The lower half of a chair scale's indicator holds its power and electronics. Datum: middle of the underside, y towards the carer. A lid of 170 x 130 mm with 10 mm corners meets it at z 26 and takes 2.9 x 9.5 mm screws from below at x ±74, y ±54. A 3 mm steel fork carries it with M4 x 10 screws at x ±72, y -36 and 24. Inside go a board of 88 x 48 mm, centred at y 35 with its underside at z 14, with 2.9 mm screws at x ±33, y 16 and 54, and a six-cell holder of 93 x 58 x 13 mm, centred at x -7, y -26 and reached from below. Its cover hooks 3 mm past the left end at y -42 and -10, and has an M4 thumbscrew at x 47, y -26, kept in the cover by a nylon washer of 8 x 0.8 mm that lies between cover and tray. A socket needs 8 mm at x -51, y 19, a cable gland 12 mm at x 51. Indoor use; 3,000 a year.

Cells are changed from below while the electronics stay closed, so the floor rises into a well of 95 x 61 mm, 21 mm deep, with its own roof. The leads pass through a 9 mm hole in the roof.

Everything points up or down, which suits an ABS moulding from a two-part mould, with 2.5 mm walls and 1 to 1.5° of draft; the ribs, the insert holes and the board screws' holes have 0.6°, and the short through holes none. Windows in the well's end wall let the cover's hooks over the floor; the mould's upper half forms them, so no slide is needed.

Threads cut in plastic would wear where screws carry the case or are undone often. The four fork screws and the thumbscrew therefore get brass inserts in 11 mm bosses, and ribs tie the fork's bosses to the side walls. Board screws cut their own thread in 6 mm posts. The lid's screws sit deep in wells, so short ones reach. A lip 2 mm high round the rim centres the lid.

CAD program (FreeCAD, mm):

```python
"""Indicator tray. The indicator's lower half, with the battery well and the board's posts."""

from math import radians, tan
import FreeCAD as App
import Part
from FreeCAD import Vector

INSERT_D = {4: 5.6, 6: 8}
SIDES = (-1, 1)
CASE_L = 170
CASE_W = 130
CASE_R = 10
CASE_WALL = 2.5
TRAY_H = 26
CASE_SCREWS = [(s * 74, t * 54) for s in SIDES for t in SIDES]
CASE_BOLTS = [(s * 72, y) for s in SIDES for y in (-36, 24)]
WELL_X, WELL_Y, WELL_L, WELL_W, WELL_H = -7, -26, 95, 61, 21  # takes a holder for six AA cells, IEC 60086
WELL_END, LEAD_HOLE, LEAD_HOLE_D = WELL_X - WELL_L / 2, (WELL_X - 28, WELL_Y + 20), 9
THUMBSCREW_AT = (47, WELL_Y)
RETAINER_T = 0.8
TONGUES = (WELL_Y - 16, WELL_Y + 16)
TONGUE_W = 12
JACK_AT = (-51, 19)
GLAND_AT = (51, 19)
BOARD_Y = 35
BOARD_Z = 14
BOARD_HOLES = [(s * 33, t * 19) for s in SIDES for t in SIDES]


def rounded(length, width, r, z, at):
    x, y = length / 2 - r, width / 2 - r
    corners = [(x, y, 0), (-x, y, 90), (-x, -y, 180), (x, -y, 270)]
    arcs = [
        Part.makeCircle(r, Vector(at[0] + cx, at[1] + cy, z), Vector(0, 0, 1), a, a + 90)
        for cx, cy, a in corners
    ]
    edges = []
    for arc, following in zip(arcs, arcs[1:] + arcs[:1]):
        edges += [arc, Part.makeLine(arc.Vertexes[-1].Point, following.Vertexes[0].Point)]
    return Part.Wire(edges)


def drafted(outline, z0, z1, draft, edge=0, at=(0, 0)):
    """A prism that narrows from the outline at z0 to z1, where its edge is rounded."""
    length, width, r = outline
    inset = abs(z1 - z0) * tan(radians(draft))
    start = rounded(length, width, r, z0, at)
    end = rounded(length - 2 * inset, width - 2 * inset, r - inset, z1, at)
    prism = Part.makeLoft([start, end], True, True)
    if edge:
        rim = [e for e in prism.Edges if all(abs(v.Z - z1) < 1e-5 for v in e.Vertexes)]
        prism = prism.makeFillet(edge, rim)
    return prism


def rib(x, y, end, tip, root, t, draft):
    """A rib along x from (x, y) to end, t thick at its tip."""
    foot = t / 2 + abs(root - tip) * tan(radians(draft))
    section = [(-t / 2, tip), (t / 2, tip), (foot, root), (-foot, root), (-t / 2, tip)]
    profile = Part.makePolygon([Vector(x, y + v, z) for v, z in section])
    return Part.Face(profile).extrude(Vector(end - x, 0, 0))


def bosses(points, d, tip, root, draft):
    """Round bosses or core pins, d across at their tips."""
    h = abs(root - tip)
    return [
        Part.makeCone(d / 2, d / 2 + h * tan(radians(draft)), h, Vector(x, y, tip), Vector(0, 0, root - tip))
        for x, y in points
    ]


def rods(points, z, d, length):
    return [Part.makeCylinder(d / 2, length, Vector(x, y, z)) for x, y in points]


def insert_seats(points, d, depth, z=0):
    """The holes for heat-set inserts, from their mouths at z upward."""
    r = INSERT_D[d] / 2
    return [Part.makeCone(r, r - depth * tan(radians(0.6)), depth, Vector(x, y, z)) for x, y in points]


def case_outline(inset=0):
    return CASE_L - 2 * inset, CASE_W - 2 * inset, CASE_R - inset


posts = [(x, BOARD_Y + y) for x, y in BOARD_HOLES]

# Shell, with its lip and the battery well's housing
tray = (
    drafted(case_outline(), TRAY_H, 0, 1.5, 4)
    .fuse(drafted(case_outline(1.4), TRAY_H, TRAY_H + 2, 1.5))
    .cut(drafted(case_outline(CASE_WALL), TRAY_H + 2, CASE_WALL, 1.5, 1.5))
    .fuse(drafted((WELL_L + 5, WELL_W + 5, 4.5), 1, WELL_H + CASE_WALL, 1, 2, at=(WELL_X, WELL_Y)))
)

# Bosses and ribs
tray = (
    tray.fuse(bosses(CASE_SCREWS, 9.5, TRAY_H, 1, 1))
    .fuse(bosses(posts, 6, BOARD_Z, 1, 1))
    .fuse(bosses([*CASE_BOLTS, THUMBSCREW_AT], 11, 12.5, 1, 1))
)
for x, y in CASE_BOLTS:
    tray = tray.fuse(rib(x, y, x / abs(x) * (CASE_L / 2 - 1.8), 11, 1, 1.2, 0.6))

# Battery well and tongue windows
tray = tray.cut(drafted((WELL_L, WELL_W, 2), 0, WELL_H, 1, at=(WELL_X, WELL_Y)))
for y in TONGUES:
    tray = tray.cut(drafted((7, TONGUE_W + 2, 1), TRAY_H, CASE_WALL, 1, at=(WELL_END - 1, y)))

# Screw holes, insert seats and openings
tray = (
    tray.cut(bosses(CASE_SCREWS, 6.2, TRAY_H - CASE_WALL, 0, 1))
    .cut(rods(CASE_SCREWS, 1, 3.2, TRAY_H))
    .cut(bosses(posts, 2.1, CASE_WALL, BOARD_Z, 0.6))
    .cut(insert_seats(CASE_BOLTS, 4, 10.3))
    .cut(rods([THUMBSCREW_AT], 0, 8.4, RETAINER_T))
    .cut(insert_seats([THUMBSCREW_AT], 4, 9.5, RETAINER_T))
    .cut(rods([JACK_AT], 0, 8.2, 3))
    .cut(rods([GLAND_AT], 0, 12.2, 3))
    .cut(rods([LEAD_HOLE], WELL_H, LEAD_HOLE_D, 3))
)

result = tray.removeSplitter()
Part.show(result)
```
